Design the link between a ball nut and the carriage that it drives in a small positioning stage. The carriage has a flat recess for it; heights are from the recess's floor, and x is measured across from the screw's axis.

- The recess is 48 mm long in x, 13 mm wide and 1 mm deep. Its wall on the motor's side serves as a locating shoulder.
- Two M4 taps go through the 8 mm floor at x ±16, 6 mm from that shoulder.
- The screw's axis runs 14 mm above the floor, square to the shoulder.
- The nut has a 14 mm body, 12 mm long, behind a flange 27 mm wide and 18 mm high on the motor's side. The flange has four 3.4 mm holes at x ±9.1, 5.25 mm above and below the axis.
- The nut must be free to settle on the screw's line before it is tightened.
- A stalled motor pushes or pulls with 560 N.
- It works in clean air at 15 to 40 °C. Quantity: 300 a year.

The bracket passes 560 N from a nut 14 mm up into a foot that can be only 13 mm wide, so it is a solid block, 42 x 12 x 25 mm. It is milled from 6061-T6 and anodised. The nut's face, its hole and the foot are cut in one holding, which keeps the nut square to the carriage.

- **Hole:** 14.5 mm for the 14 mm body, which leaves 0.25 mm all round. The flange's 3.4 mm holes then let the nut shift 0.2 mm each way before its screws are tightened. The block is as thick as the body is long.
- **Nut's taps:** four M3 with 7 mm of thread, blind.
- **Foot screws:** the stall tips the block about its edge, 6 mm from the screws: 560 N x 14 / 6 = 1300 N, or 650 N for each M4.
- **Counterbores:** 16 mm deep, leaving 9 mm under the heads. A 16 mm screw then reaches 7 mm into the carriage; from the top it would have to be 32 mm long.
- **Width:** 42 mm leaves 1 mm of wall outside the 8 mm counterbores.

CAD program (CadQuery, mm):

```python
"""Nut bracket."""

import math
import cadquery as cq

BASE_T = 10
THREAD = {2.5: (0.45, 2.9, 5, 5.6), 3: (0.5, 3.4, 6.2, 6.72), 4: (0.7, 4.5, 8, 8.96)}
DRILL_POINT = math.tan(math.radians(20)) / 2  # height of a 140 degree point, as a share of the diameter
TAP_MEDIUM = 7
GUIDE = {
    12: dict(rail_h=8, length=195, holes=8, pitch=25, sink=4.5, block=(34.7, 27), apart=36, height=13, gap=3, screws=(15, 20), tap=3.5),
    9: dict(rail_h=6.5, length=80, holes=4, pitch=20, sink=3.5, block=(28.9, 20), apart=29.5, height=10, gap=2, screws=(10, 15), tap=3),
}
RAIL_SEAT = 1
DECK_T = 9
DECK_Z = BASE_T - 2 * RAIL_SEAT + GUIDE[12]["height"]
DECK_TOP = DECK_Z + DECK_T
LUG_T = 12
NUT_BRACKET_Z = DECK_TOP - RAIL_SEAT
NUT_BRACKET_H = 25
NUT_BRACKET_FOOT = 9
SCREW_H = 33
MOTOR_W = 42
NUT_D = 14
NUT_CIRCLE = 21
NUT_HOLE = NUT_D + 0.5


def tapped(size, deep):
    """A tapped hole that ends in the point of a 140 degree drill, going down from the origin."""
    pitch = THREAD[size][0]
    drill = size - pitch
    drill_deep = deep + 2 * pitch
    return (
        cq.Workplane("XZ")
        .polyline([
            (0, 0),
            (size / 2, 0),
            (size / 2, -deep),
            (drill / 2, -deep),
            (drill / 2, -drill_deep),
            (0, -drill_deep - DRILL_POINT * drill),
        ])
        .close()
        .revolve(360, (0, 0), (0, 1))
        .val()
    )


axis = BASE_T + SCREW_H - NUT_BRACKET_Z
front = cq.Workplane("XZ", origin=(0, -LUG_T / 2, axis))
top = cq.Workplane("XY", origin=(0, 0, NUT_BRACKET_H))
nut_screw = tapped(3, TAP_MEDIUM)
lead_in = 0.4

result = (
    cq.Workplane("XY")
    .box(MOTOR_W, LUG_T, NUT_BRACKET_H, centered=(True, True, False))
    .copyWorkplane(front)
    .pushPoints([(0, 0)])
    .hole(NUT_HOLE)
    .faces("<Y")
    .edges("%CIRCLE")
    .chamfer(lead_in)
    .copyWorkplane(front)
    .rarray(NUT_CIRCLE * math.cos(math.radians(30)), NUT_CIRCLE * math.sin(math.radians(30)), 2, 2)
    .cutEach(lambda loc: nut_screw.moved(loc), True)
    .copyWorkplane(top)
    .pushPoints([(-16, 0), (16, 0)])
    .cboreHole(THREAD[4][1], THREAD[4][2], NUT_BRACKET_H - NUT_BRACKET_FOOT)
)
```
